- The friction face of a load brake that keeps a ball screw from running backwards.
- It is fixed to the flat floor of a steel ring, in a recess 35.2 mm across, and rubs on a hardened collar 33 mm across and 5 mm thick. A 15 mm stub passes through the middle.
- A second ring faces the first across the collar. The rims of both stand 3.5 mm above their floors and must never touch.
- Thrust: 4,500 N in work, 6,100 N after a jam.
- Friction torque: at least 0.8 N m for each kN of thrust, or the load sinks; at most 1.7, or the motor cannot release it.
- It slips at 224 rpm for up to 19 s at a time, in lithium-complex grease.
- Two per actuator, 40,000 a year.

The torque has to stay inside a window, so steady friction matters more than high friction. Bronze friction material in grease should run at 0.08 to 0.12. At a mean radius of 12.1 mm that is 1.0 to 1.45 N m per kN, inside both limits but still to be tested.

The disc covers the collar's full 33 mm, with a 15.5 mm hole round the stub. Four slots, 1.6 mm wide and 6 mm deep from the rim, bring grease to the face. They leave about 630 mm², so 4,500 N presses with 7 MPa.

The thickness is 1.5 mm. With a 5 mm collar and two 3.5 mm rims, 5 + 2 x 1.5 − 7 = 1 mm stays open between the rings, so each lining can lose 0.5 mm before they touch. The outline is the same at every height, and it is pressed and sintered to shape.

The part in OpenSCAD (millimetres):

```openscad
// Brake lining. Its slots keep the face in grease.

$fn = 96;

stub_d = 15;
collar_d = 33;
lining_t = 1.5;
grease_slots = 4;
grease_slot = [6, 1.6];

module slot_overall(length, width) {
    hull()
        for (side = [-1, 1])
            translate([side * (length - width) / 2, 0])
                circle(d = width);
}

linear_extrude(height = lining_t)
    difference() {
        circle(d = collar_d);
        circle(r = stub_d / 2 + 0.25);
        for (i = [0 : grease_slots - 1])
            rotate(i * 360 / grease_slots)
                translate([collar_d / 2, 0])
                    slot_overall(2 * grease_slot[0], grease_slot[1]);
    }
```
